- Needed: 1,000 a year of the lowest jet piece for a diffusion pump. It leads 240 °C oil vapour up to the nozzles and lets condensed oil back.
- Stands on the boiler floor (height datum) in a 50 mm bore.
- Boiler sleeve inside: 34 mm across, up to 32.5 mm.
- Floor key, opposite the foreline: 7.4 mm wide, 5.5 mm high, top edges bevelled 2 mm, 18 to 24 mm off axis. A jet set in turned must stand over 2.75 mm high.
- Ejector: aluminium 6061, knurled seat 13.09 mm, at 55.5 mm, facing the foreline; its shoulder stops 18 mm off the axis.
- Upper chimney: rests at 88 mm, socket 31.1 x 2 mm. Its 40 mm skirt bore, from 76.5 mm up, needs a 2 mm ring throat.
- Tie-rod spider: 28.5 mm across, pulls upward, top at 74 mm.
- A spring presses down with 11 N.

Every surface but the holes and notches is round, so the chimney is turned, from 6061-T6. The ejector is the same alloy, so its 0.09 mm press fit does not slacken as both warm.

The bore narrows upward from 39 to 26 mm, so it can be cut from the foot end. The 1.2 mm skirt wall passes the sleeve's top with 1.2 mm to spare. Above it the wall is 3.5 mm, to grip the ejector in a 13 mm hole. A step at 74 mm stops the spider.

The 36 mm lip leaves the 2 mm throat, 239 mm² in area. Eight 8 mm ports give about 400 mm², so the throat meters the vapour.

The 49.2 mm foot centres the jet with 0.4 mm of play all round. Its 8 x 6 mm notch takes the key. The other three, 6 x 4 mm, return oil and keep a turned jet at least 4.2 mm up on the key.

CAD program (build123d, mm):

```python
"""Lower chimney."""

from build123d import *

BORE_R = 25
FLOOR_Z = 18
ELBOW_Z = 73.5
KEY_H = 5.5
SKIRT_R, SKIRT_TOP_R, SKIRT_WALL, SKIRT_H, SHOULDER_H, FOOT_R, FOOT_H = 20.7, 19.2, 1.2, 38, 44, 24.6, 2.5
LOWER_R, LOWER_BORE_R, LOWER_TOP_R, LOWER_NECK_R, LOWER_LIP, LOWER_H = 18, 14.5, 13, 15.5, 77.5, 88
NOTCH_W = 6
NOTCH_H = 4
KEY_NOTCH_W = 8
KEY_NOTCH_H = KEY_H + 0.5
EJECTOR_H = ELBOW_Z - FLOOR_Z
EJECTOR_R = 6.5
LOWER_PORTS = (8, 8, 82.5)
SPIDER_H = 74
LOWER_OUTSIDE = [(LOWER_NECK_R, LOWER_H), (LOWER_NECK_R, LOWER_LIP + 1), (LOWER_R, LOWER_LIP), (LOWER_R, SHOULDER_H),
                 (SKIRT_TOP_R, SKIRT_H), (SKIRT_R, FOOT_H), (FOOT_R, FOOT_H), (FOOT_R, 1), (FOOT_R - 0.6, 0)]
LOWER_INSIDE = [(SKIRT_R - SKIRT_WALL, 0), (SKIRT_TOP_R - SKIRT_WALL, SKIRT_H), (LOWER_BORE_R, SHOULDER_H + 1),
                (LOWER_BORE_R, SPIDER_H), (LOWER_TOP_R, SPIDER_H), (LOWER_TOP_R, LOWER_H)]


def radial(angle, r, z):
    """The plane that faces outward at radius r, height z."""
    out = Vector(1, 0, 0).rotate(Axis.Z, angle)
    return Plane(out * r + Vector(0, 0, z), (0, 0, 1), out)


UP = (Align.CENTER, Align.CENTER, Align.MIN)


def turned(outline):
    with BuildPart() as part:
        with BuildSketch(Plane.XZ):
            Polygon(*outline, align=None)
        revolve(axis=Axis.Z)
    return part.part


def ports(count, r, z):
    return [radial(360 / count * (i + 0.5), r, z) for i in range(count)]


def chimney(outline, count, d, z):
    """A turned tube with a ring of vapour holes in its neck."""
    with BuildPart() as part:
        add(turned(outline))
        with Locations(*ports(count, outline[0][0], z)):
            Hole(d / 2, outline[0][0] - outline[-1][0] + 1)
    return part.part


with BuildPart() as part:
    add(chimney(LOWER_OUTSIDE + LOWER_INSIDE, *LOWER_PORTS))
    with Locations(radial(-90, 0, EJECTOR_H)):
        Cylinder(EJECTOR_R, BORE_R, align=UP, mode=Mode.SUBTRACT)
    with PolarLocations(SKIRT_R, 4):  # oil returns through these
        Box(10, NOTCH_W, NOTCH_H, align=UP, mode=Mode.SUBTRACT)
    with Locations((0, SKIRT_R)):
        Box(KEY_NOTCH_W, 10, KEY_NOTCH_H, align=UP, mode=Mode.SUBTRACT)

result = part.part
```
